- This piece closes the back of a metal cage for sixteen plug-in modules and lets their warm air out: 24 W, about 1.3 l/s. No air hole may exceed 3 across.
- Frame: x from the mouth, y from the middle, z up from the board.
- It is pushed on from the rear against seven dividers ending at x = 63.0, at y = 0, ±14.25, ±28.5 and ±42.75. Each sends two tabs through it, 3.3 high and 0.25 thick, at z = 6.9 and 18.9, which are folded sideways.
- The cage's roof is at z = 25.5 and its sides at y = ±57.125; both end at x = 62.7.
- Lances 1.5 square stand 0.33 out of them at x = 60, free edge forward: on the roof at y = 0, ±23.3 and ±46.6, on each side at z = 7.9 and 17.9.
- The board offers 1.05 plated holes under the rear face. No solder.
- Yearly need: 50,000.

A flat back with three short flanges does the whole job: it closes, catches and earths. I stamp it from 0.25 nickel silver in a progressive die and nickel plate it.

The flanges reach forward to x = 57.4, past the lances. Their nine 1.7 square windows snap over them. A cross slot, 2.2 x 0.4, relieves the corners of each window's front edge, so the lance bears on a straight edge. The flanges are mitred and the corners left open, so each bends freely.

Tab slots are 4.1 x 1.0, for 3.3 tabs that must fold.

Each port column has twelve vents of 2.0. All 96 open 302 mm², so the full 1.3 l/s would leave at about 4.3 m/s.

Eight needle-eye pins, one at the middle of each column and 1.2 wide for the 1.05 holes, tie the rear edge to the board's earth.

The part in FreeCAD (millimetres):

```python
"""Rear cover."""

import math

import FreeCAD as App
import Part
from FreeCAD import Vector

T, BEND_R = 0.25, 0.3
STRIP_T = 0.08  # of a spring strip that lies under the front of the cage's floor
COLUMNS, PITCH = 8, 14.25
DEPTH = 63.25
HEIGHT, STANDOFF = 25.5, STRIP_T + T  # of the cage's roof and of this piece's lower edge, over the board
HALF_W = (COLUMNS * PITCH + T) / 2
FLOOR = STANDOFF + T
MID = (STANDOFF + HEIGHT) / 2
BACK = DEPTH - T
COVER_L = BACK - BEND_R
COLUMN_Y = [(i - (COLUMNS - 1) / 2) * PITCH for i in range(COLUMNS)]
DIVIDER_Y = [y + PITCH / 2 for y in COLUMN_Y[:-1]]
VENT_D = 2.0
BACK_VENT_PITCH, BACK_VENTS = 4, (3, 4)  # in the rear cover, to a column
ROOF_TABS = ((11.3, 2.2, 2.8), (33.6, 3.3, 4.1), (51.2, 3.3, 4.1))
REAR_TABS = [(MID + z, *ROOF_TABS[-1][1:]) for z in (-6, 6)]
TAB_SLOT_W = 1.0
PIN_L, PIN_BELLY, PIN_LEG, PIN_TIP, PIN_EYE_R, PIN_SHOULDER = 2.6, 1.2, 0.35, 0.3, 0.1, 2.0
WINDOW, WINDOW_RELIEF = 1.7, (0.4, 2.2)
CATCH_X, CATCH_PITCH, CATCHES = 60.0, 23.3, 5
SIDE_CATCH_Z = (MID - 5, MID + 5)
FLANGE_X, FLANGE_HALF, MITRE = 57.4, 56.35, 3.9


def prism(points, direction):
    """A closed polygon, extruded."""
    return Part.Face(Part.makePolygon(points + points[:1])).extrude(direction)


def slot(length, width):
    """A round-ended slot along y, centred on the origin, from z = 0 up to T."""
    r = width / 2
    h = length / 2 - r
    edges = [
        Part.LineSegment(Vector(r, -h, 0), Vector(r, h, 0)),
        Part.Arc(Vector(r, h, 0), Vector(0, h + r, 0), Vector(-r, h, 0)),
        Part.LineSegment(Vector(-r, h, 0), Vector(-r, -h, 0)),
        Part.Arc(Vector(-r, -h, 0), Vector(0, -h - r, 0), Vector(r, -h, 0)),
    ]
    return Part.Face(Part.Wire([e.toShape() for e in edges])).extrude(Vector(0, 0, T))


def needle_eye(length, belly, leg, tip, eye_r, shoulder, shoulder_h):
    """A press-fit pin that hangs from its shoulder, which stands on the board. Where the eye ends, the pin is narrower than its hole."""
    top, bottom = -0.3 * length, -0.5 * length
    half = [(shoulder / 2, shoulder_h), (shoulder / 2, 0), (leg, 0), (belly / 2, top), (belly / 2, bottom), (tip / 2, -length)]
    eye = [(belly / 2 - leg, top), (belly / 2 - leg, bottom)]
    eye_end = bottom - (length + bottom) * (belly - 2 * leg) / (belly - tip)
    outline = [(-y, z) for y, z in half] + half[::-1]
    pin = prism([Vector(BACK, y, z) for y, z in outline], Vector(T, 0, 0))
    outline = [(0, 0)] + [(-y, z) for y, z in eye] + [(0, eye_end)] + eye[::-1]
    hole = prism([Vector(BACK, y, z) for y, z in outline], Vector(T, 0, 0))
    ends = [e for e in hole.Edges if all(abs(v.Y) < 1e-6 for v in e.Vertexes)]
    return pin.cut(hole.makeFillet(eye_r, ends))


def lance_placements():
    """Where the cage's lances stand: on the outer faces of its roof and sides, x from a lance's root to its free edge."""
    turn = App.Rotation(Vector(0, 0, 1), 180)
    places = [App.Placement(Vector(CATCH_X, (i - CATCHES // 2) * CATCH_PITCH, HEIGHT), turn) for i in range(CATCHES)]
    for s in (-1, 1):
        tilt = App.Rotation(Vector(1, 0, 0), -s * 90)
        places += [App.Placement(Vector(CATCH_X, s * HALF_W, z), tilt.multiply(turn)) for z in SIDE_CATCH_Z]
    return places


def rear_flange(half):
    """A mitred flange in the rear cover's frame: x as in the product, z = 0 the face that it laps over."""

    def point(x, z):
        return Vector(x, -half, z)

    def bend_middle(r):
        return point(COVER_L + r * math.sqrt(0.5), -BEND_R + r * math.sqrt(0.5))

    edges = [
        Part.LineSegment(point(BACK, -2 * BEND_R), point(BACK + T, -2 * BEND_R)),
        Part.LineSegment(point(BACK + T, -2 * BEND_R), point(BACK + T, -BEND_R)),
        Part.Arc(point(BACK + T, -BEND_R), bend_middle(BEND_R + T), point(COVER_L, T)),
        Part.LineSegment(point(COVER_L, T), point(FLANGE_X, T)),
        Part.LineSegment(point(FLANGE_X, T), point(FLANGE_X, 0)),
        Part.LineSegment(point(FLANGE_X, 0), point(COVER_L, 0)),
        Part.Arc(point(COVER_L, 0), bend_middle(BEND_R), point(BACK, -BEND_R)),
        Part.LineSegment(point(BACK, -BEND_R), point(BACK, -2 * BEND_R)),
    ]
    flange = Part.Face(Part.Wire([e.toShape() for e in edges])).extrude(Vector(0, 2 * half, 0))
    mitre = prism(
        [Vector(FLANGE_X, half - MITRE, 0), Vector(COVER_L, half, 0), Vector(FLANGE_X, half, 0)],
        Vector(0, 0, T),
    )
    return flange.cut(mitre).cut(mitre.mirror(Vector(0, 0, 0), Vector(0, 1, 0)))


rear = Part.makeBox(
    T,
    2 * (HALF_W - BEND_R),
    HEIGHT - BEND_R - STANDOFF,
    Vector(BACK, -(HALF_W - BEND_R), STANDOFF),
)

cage_pin = needle_eye(PIN_L, PIN_BELLY, PIN_LEG, PIN_TIP, PIN_EYE_R, PIN_SHOULDER, FLOOR)
pieces = [cage_pin.translated(Vector(0, y, 0)) for y in COLUMN_Y]

holes = []
upright = App.Rotation(Vector(1, 1, 1), 120)  # x to y, y to z, z to x
for place, _, length in REAR_TABS:
    for y in DIVIDER_Y:
        tab_slot = slot(length, TAB_SLOT_W)
        tab_slot.Placement = App.Placement(Vector(BACK, y, place), upright)
        holes.append(tab_slot)

for y in COLUMN_Y:
    for i in range(BACK_VENTS[0]):
        for j in range(BACK_VENTS[1]):
            vent_y = y + (i - (BACK_VENTS[0] - 1) / 2) * BACK_VENT_PITCH
            vent_z = MID + (j - (BACK_VENTS[1] - 1) / 2) * BACK_VENT_PITCH
            holes.append(Part.makeCylinder(VENT_D / 2, T, Vector(BACK, vent_y, vent_z), Vector(1, 0, 0)))

pieces.append(rear_flange(FLANGE_HALF).translated(Vector(0, 0, HEIGHT)))
side_flange = rear_flange(HEIGHT - MID - (HALF_W - FLANGE_HALF))
for s in (-1, 1):
    flange = side_flange.rotated(Vector(0, 0, 0), Vector(1, 0, 0), -s * 90)
    pieces.append(flange.translated(Vector(0, s * HALF_W, MID)))

relief = slot(WINDOW_RELIEF[1], WINDOW_RELIEF[0]).translated(Vector((WINDOW - WINDOW_RELIEF[0]) / 2, 0, 0))
window = Part.makeBox(WINDOW, WINDOW, T, Vector(-WINDOW / 2, -WINDOW / 2, 0)).fuse(relief).removeSplitter()
for placement in lance_placements():
    opening = window.copy()
    opening.Placement = placement
    holes.append(opening)

result = rear.multiFuse(pieces).removeSplitter().cut(holes).removeSplitter()
Part.show(result)
```
